The carrying handle of a surveying instrument is a cast metal bar, comfortable to look at but not to hold, and this part goes under it where the fingers close. The bar is 34 mm wide, and its underside is arched to a radius of 510 mm between two legs that stand 105 mm apart, with 10 mm corner radii. The casting's draft lets the underside rise by 0.3 mm from its middle to its front and rear edges. Two 3.2 mm holes lie 28 mm each side of the middle, and screws from above reach 7 mm under the bar. When the instrument is carried, its telescope lies 46 mm under the bar, and gloved fingers must pass between; in use the telescope sweeps a radius of 91 mm about an axis 122 mm under the bar and 27 mm in front of it. The hand pulls up with as much as 180 N, in sun, rain and frost, on 1,500 instruments a year.

A hand wants something round and about 30 mm thick, and the bar is a flat strip. The grip fills it out below: 31 mm wide and 20 mm deep, with 12.5 mm corner radii. That leaves 26 mm over the resting telescope for gloved fingers, and 13 mm when the telescope turns.

It is moulded in PC-ABS as a trough with walls of about 2.2 mm, open at the top, where the bar closes it. Its upper edge follows the bar's arch and corners, and its ends stop 0.8 to 1.3 mm short of the legs, so it goes in without force.

The hand's 180 N presses the grip against the bar, so the load runs up the side walls, and none of it goes through the screws. For that the upper edge rises to front and rear with the bar's draft. Cut level, it would leave 0.25 to 0.3 mm over the side walls; the grip would bear only along the bar's middle, on its bosses, webs and end walls, and could rock. Two cross webs near the ends stiffen the trough. The screws only keep the grip from dropping. They cut their own thread in two 6 mm bosses that rise from the floor to the bar.

The joint with the bar is not sealed, and without a drain, rain that creeps in would stay there and freeze. So the trough's three rooms have a way out at their low ends: four 6 mm holes through the floor, 36 and 46 mm each side of the middle. Smaller ones can be closed by a hanging drop. Under a 3 mm hole it carries 4 x 0.073 / (9810 x 0.003) m, or 9.9 mm of water; the drop itself takes 1.5 of that and the floor 2.2, so 6 mm could stand in the trough. Under a 6 mm hole it carries 5.0 mm; so wide a drop hangs flatter and takes about 1.8 of that, and the floor 2.2, so only about 1 mm can stay, with room over it to swell as it freezes. A fingertip still bridges the hole.

The model, in FreeCAD:

```python
"""Grip: X runs along the bar and -Y to the front, both from the bar's middle, and Z up from the instrument's foot, with the bar's underside at 370."""

import math
import FreeCAD as App
import Part
from FreeCAD import Vector

WALL = 2.2
HANDLE_HALF = 17
LEG_X = (53.5, 68.5)
BAR_Z = (370, 374)
ARCH_R = 600
GRIP_Z = 349.5
GRIP_SCREWS = (-28, 28)
DRAIN_D, DRAINS = 6, (-46, -36, 36, 46)  # at the low ends of the three rooms; a hanging drop keeps back only about 1 mm of water
X, Y, Z = Vector(1, 0, 0), Vector(0, 1, 0), Vector(0, 0, 1)
PLANE_XY = App.Placement()
PLANE_YZ = App.Placement(Vector(0, 0, 0), App.Rotation(Vector(1, 1, 1), 120))
ALONG_Y = App.Placement(Vector(0, 0, 0), App.Rotation(X, 90))


def rect(u0, u1, v0, v1):
    return [(u0, v0), (u1, v0), (u1, v1), (u0, v1)]


def outline(points, inset=0):
    """A closed line through corners (u, v) or (u, v, radius), moved inward by inset."""
    if sum(a[0] * b[1] - a[1] * b[0] for a, b in zip(points, points[1:] + points[:1])) < 0:
        points = points[::-1]
    corners = []
    for before, p, after in zip(points[-1:] + points, points, points[1:] + points[:1]):
        at = Vector(p[0], p[1], 0)
        a = (at - Vector(before[0], before[1], 0)).normalize()
        b = (Vector(after[0], after[1], 0) - at).normalize()
        turn = math.atan2(a.cross(b).z, a.dot(b))
        inward = Z.cross(a + b).normalize()
        at = at + inward * (inset / math.cos(turn / 2))
        r = p[2] if len(p) > 2 else 0
        r = r and max(r - math.copysign(1, turn) * inset, 0.3)
        leg = r * abs(math.tan(turn / 2))
        corners.append((at - a * leg, at + inward * math.copysign(r / math.cos(turn / 2) - r, turn), at + b * leg, r))
    edges = []
    for (start, middle, end, r), following in zip(corners, corners[1:] + corners[:1]):
        if r:
            edges.append(Part.Arc(start, middle, end).toShape())
        if (following[0] - end).Length > 1e-6:
            edges.append(Part.LineSegment(end, following[0]).toShape())
    return Part.Wire(edges)


def drafted(plane, points, levels):
    """An outline carried through levels (height, inset)."""
    wires = []
    for h, inset in levels:
        wire = outline(points, inset)
        wire.Placement = plane * App.Placement(Vector(0, 0, h), App.Rotation())
        wires.append(wire)
    return Part.makeLoft(wires, True, True)


def post(at, way, d, length, draft):
    """A round boss or pin, d across at its start; it widens by draft degrees a side."""
    return Part.makeCone(d / 2, d / 2 + length * math.tan(math.radians(draft)), length, at, way)


def screw_boss(at, way, length, d=2.9):
    """A moulded boss for a thread-forming screw, from its face into the wall, and its cored hole."""
    return post(at, way, 2 * d + 0.2, length, 1), post(at - way * 0.5, way, 0.8 * d + 0.05, length - (0.1 if length < 9 else 1), -0.5)


def bow(top, x):
    """The corner that rounds into an arch with its crown at top, between x and -x."""
    return (0, top + 0.33 * x * x / ARCH_R, 0.85 * ARCH_R)


WINDOW_LINE = [(39, 295), (43, 312), (LEG_X[0], 322, 14), (LEG_X[0] - 1.2, 367.2, 10), bow(BAR_Z[0], 50), (-LEG_X[0] + 1.2, 367.2, 10), (-LEG_X[0], 322, 14),
    (-43, 312), (-39, 295)]


def grip_body(inset=0):
    """A round bar that follows the arch, with upright sides above its middle."""
    half, x = HANDLE_HALF - 1.6 - inset, LEG_X[0] - 1.6 - inset
    wire = outline([(-half - 0.2, 380), (-half + 0.7, GRIP_Z + inset, 12.5 - inset), (half - 0.7, GRIP_Z + inset, 12.5 - inset),
        (half + 0.2, 380)])
    wire.Placement = PLANE_YZ
    pivot = Vector(0, 0, GRIP_Z - 1.5 * ARCH_R)
    section = Part.Face(wire).rotated(pivot, Y, -5)
    return section.revolve(pivot, Y, 10).common(drafted(PLANE_XY, rect(-x, x, -25, 25), [(335, 0.6), (380, -0.2)]))


def under_bar():
    """The room under the bar, whose draft lets it rise from the middle to front and rear."""
    return drafted(ALONG_Y, WINDOW_LINE, [(-HANDLE_HALF + 1.2, -0.3), (0, 0), (HANDLE_HALF - 1.2, -0.3)])


grip = grip_body()
for x0, x1 in ((-40, 40), (-46 - 3.8, -46 + 3.8), (46 - 3.8, 46 + 3.8)):
    room = drafted(PLANE_XY, rect(x0, x1, -25, 25), [(335, 0.6), (380, -0.2)])
    grip = grip.cut(grip_body(WALL).common(room))
bosses = [screw_boss(Vector(x, 0, BAR_Z[0] + 1), -Z, BAR_Z[0] - GRIP_Z - 0.5) for x in GRIP_SCREWS]
grip = grip.fuse([solid for solid, _ in bosses]).removeSplitter()
grip = grip.cut([hole for _, hole in bosses])
grip = grip.cut([post(Vector(x, 0, GRIP_Z - 3), Z, DRAIN_D, 6, 0.5) for x in DRAINS])
grip = grip.common(under_bar())

result = grip.removeSplitter()
Part.show(result)
```
